A former is needed for each coil of a 230 V motor. It slides over an iron pole, insulates it, and guides both wire ends to a circuit board.

Heights run from the underside of the pole's shoe; x points outward from the centre of the pole's narrow end. The pole is a teardrop: 4.8 mm radius at x = 0, 7.38 mm at x = 12.4, with straight flanks. A steel ring closes the space at 20.0 mm, give or take 0.25 mm; its bore is 76 mm, centred at x = −40. The board lies at 30.0 mm, and the wire ends enter it at (−4.74, −5.47) and (−5.35, 8.35). The next former begins 10.35 mm to each side of the narrow end's centre. The coil is 68 turns of wire, 0.97 mm over its enamel, and runs at up to 135 °C in potting resin. We need 24,000 a year.

Heat of 135 °C, thin walls and mains voltage point to PPS with 40% glass, which also flows well in a mould. It is 19.7 mm high over its flanges, so the steel ring's tolerance never squeezes it.

The flanges are 1 mm thick at the root and leave 17.7 mm between them, room for 17 turns in a layer. Four layers make 68 turns and end 9.8 mm from the centre of the narrow end. The flanges reach 9.9 mm, which keeps 0.45 mm to the neighbour's boundary.

The wall under the wire is 0.8 to 0.9 mm. Its bore narrows toward the middle, because a core pin from each mould half meets there. Two slides free the winding's room, so the flanges thin outward by 0.6°.

Two slotted posts run through the steel ring's bore to the board. The slots, 1.4 mm wide, open sideways so that the wire is laid in, not threaded. They run 4 mm outward from the wire's centre. With 3 mm, the slot for the wire end at (−4.74, −5.47) would stop short of the flange's rim, by under 0.02 mm at one corner and 0.4 mm at the other, and the bridge that is left would bar the wire. With 4 mm, it cuts through the rim at its full width. A small flat at the wide end takes the gate's stub.

The part in CadQuery (millimetres):

```python
"""Bobbin."""

import math
import cadquery as cq

FLOOR_Z = 58
TOOTH_H = 22
SHOE_T = 2
TOOTH_X, TOOTH_L, TOOTH_R, TOOTH_ANGLE = 40, 12.4, 4.8, 12  # a wedge between two round ends
LAMINATIONS = 15
LAMINATION_T = 0.5
BOBBIN_R, BOBBIN_RIM, BOBBIN_T, END_PLAY = 5.85, 9.9, 1, 0.3  # radii at the tooth's narrow end; the play takes the stack's scatter
GATE_FLAT = 0.25  # a flat on the bobbin's wide end takes the gate's stub
POST_SLOT, POST_WALL = 1.4, 0.9  # two slotted posts on each bobbin guide the coil's ends and carry the board
ENAMEL_D = 0.97
WIRE_PITCH = 0.98
LAYERS = 4
TAIL_RUN = 3.5
BOARD_Z = 60.5
EDGE = 0.3
YOKE_Z = FLOOR_Z - LAMINATIONS * LAMINATION_T
SHOE_Z = YOKE_Z - TOOTH_H
BOBBIN_Z = SHOE_Z + SHOE_T
BOBBIN_H = YOKE_Z - END_PLAY - BOBBIN_Z
BOBBIN_TIP = TOOTH_L + BOBBIN_RIM + TOOTH_L * math.sin(math.radians(TOOTH_ANGLE)) - GATE_FLAT
COIL_R = BOBBIN_R + WIRE_PITCH / 2


def sin(angle):
    return math.sin(math.radians(angle))


def cos(angle):
    return math.cos(math.radians(angle))


def tan(angle):
    return math.tan(math.radians(angle))


def polar(radius, angle):
    return radius * cos(angle), radius * sin(angle)


def teardrop(radius, z=0):
    """The outline of a tooth or what lies round it; radius is that of the narrow end, at the origin."""
    wide = radius + TOOTH_L * sin(TOOTH_ANGLE)
    inner_x, inner_y = polar(radius, 90 + TOOTH_ANGLE)
    outer_x, outer_y = polar(wide, 90 + TOOTH_ANGLE)
    outer_x += TOOTH_L
    return (
        cq.Workplane("XY", origin=(0, 0, z))
        .moveTo(inner_x, inner_y)
        .threePointArc((-radius, 0), (inner_x, -inner_y))
        .lineTo(outer_x, -outer_y)
        .threePointArc((TOOTH_L + wide, 0), (outer_x, outer_y))
        .close()
    )


def coil_end(layer, side):
    """Where an end of the wire leaves rearward; side is the sign of its flank's y."""
    x, y = polar(COIL_R + layer * WIRE_PITCH, 90 + TOOTH_ANGLE)
    run_x, run_y = polar(TAIL_RUN, 180 + TOOTH_ANGLE)
    return x + run_x, side * (y + run_y)


COIL_ENDS = coil_end(0, -1), coil_end(LAYERS - 1, 1)  # start and finish


def bobbin_post(end, slot=False):
    """The drafted post that guides a coil's end, or its slot, which opens to the side that the wire is laid in from."""
    (x, y), side = end, math.copysign(1, end[1])
    width, deep, mouth = (POST_SLOT, 0, 4) if slot else (POST_SLOT + 2 * POST_WALL, POST_WALL, ENAMEL_D / 2)  # the slot cuts through the flange's rim
    back = ENAMEL_D / 2 + 0.05 + deep
    length = BOARD_Z - BOBBIN_Z - BOBBIN_H + BOBBIN_T + slot * EDGE
    draft = length * tan(0.55)
    narrow = cq.Sketch().rect(width, back + mouth).vertices().fillet(0.3)
    wide = cq.Sketch().rect(width + 2 * draft, back + mouth + 2 * draft).vertices().fillet(0.3 + draft)
    return (
        cq.Workplane("XY", origin=(x + 0.15, y + side * (mouth - back) / 2, BOARD_Z - BOBBIN_Z - slot * length))
        .placeSketch(narrow, wide.moved(cq.Location(cq.Vector(0, 0, length if slot else -length))))
        .loft()
    )


def bobbin_bore():
    """The bobbin's hole, which narrows to the middle for its two core pins."""
    outlines = [
        teardrop(TOOTH_R + play, z).val()
        for z, play in ((0, 0.24), (BOBBIN_H / 2, 0.15), (BOBBIN_H, 0.24))
    ]
    return cq.Workplane(obj=cq.Solid.makeLoft(outlines, True))


def winding_room(reach):
    """What two slides keep free between the bobbin's flanges; it opens toward both."""
    thin = BOBBIN_T - reach * tan(0.6)
    return (
        cq.Workplane("YZ")
        .polyline([(0, BOBBIN_T), (reach, thin), (reach, BOBBIN_H - thin), (0, BOBBIN_H - BOBBIN_T), (-reach, BOBBIN_H - thin), (-reach, thin)])
        .close()
        .extrude(reach, both=True)
    )


bobbin = teardrop(BOBBIN_RIM).extrude(BOBBIN_H)
bobbin = bobbin.cut(cq.Workplane("YZ", origin=(BOBBIN_TIP, 0, 0)).rect(2 * TOOTH_X, 2 * TOOTH_X).extrude(TOOTH_X))
for end in COIL_ENDS:
    bobbin = bobbin.union(bobbin_post(end))
bobbin = bobbin.cut(winding_room(TOOTH_X))
for end in COIL_ENDS:
    bobbin = bobbin.cut(bobbin_post(end, slot=True))
bobbin = bobbin.union(teardrop(BOBBIN_R).extrude(BOBBIN_H)).cut(bobbin_bore())

result = bobbin
```
